A driver in a moving cabin looks at a picture made of three equal panels, which span 180° about the cabin's centre at a radius of 1,640 mm. Each panel is held from behind by two curved ribs, 10 mm thick, whose inner edges lie at a radius of 1,643.1 mm. Counted from the picture's lower edge, the ribs sit at 160 to 170 mm and at 885 to 895 mm, and the upper rib's top is also the picture's top. The cabin's rim leaves about 50 mm free behind the panel. Projectors light the front, so nothing may interrupt it. Hard stops reach 3.7 g, weight included. Six panels a year, in an indoor hall.

The front must be smooth, which rules out screws, so the panel is glued to its ribs. With a 3 mm sheet the back lies at 1,643 mm and leaves a 0.1 mm glue line.

Laser-cut 5052-H32 sheet, rolled to the radius, avoids a mould for six panels a year. Each panel covers 59.9°, an arc of about 1,715 mm, and is 895 mm high. The missing 0.1° leaves a joint of about 3 mm between neighbours, so that they can be set without touching. Left open, the two joints would cross the picture as dark lines, which the brief forbids. So they are filled flush with a paintable elastic sealant before the front gets its white coat. Tape behind each joint, stuck to one panel's back before the next is set, keeps the sealant in while it cures. It stops short of the ribs, where the glue line has no room for it.

The panel weighs 12.4 kg. A 3.7 g stop loads the glue with 450 N over two strips of 10 × 1,716 mm, about 0.01 MPa. The curve stiffens the 715 mm between the ribs and the 160 mm that hangs below the lower one. The sheet has no holes or folds. It is painted yellow with the cabin, so the front still needs a matt white coat for the picture.

CAD program (OpenSCAD, mm):

```openscad
// Screen panel.

$fn = 720;

RING_H = 80;  // height of the box tube of the cabin's roof ring, whose top is level with the picture's
RING_LOW = 935;
RING_TOP = RING_LOW + RING_H;
SKIN_T = 3;
SCREEN_R = 1640;
SCREEN_LOW = 120;
SCREEN_ARC = 60;
SCREEN_GAP = 0.1;  // degrees: a joint of about 3 mm to the next panel, filled flush with sealant before the white coat

high = RING_TOP - SCREEN_LOW;

rotate_extrude(angle = SCREEN_ARC - SCREEN_GAP)
    translate([SCREEN_R, 0])
        square([SKIN_T, high]);
```
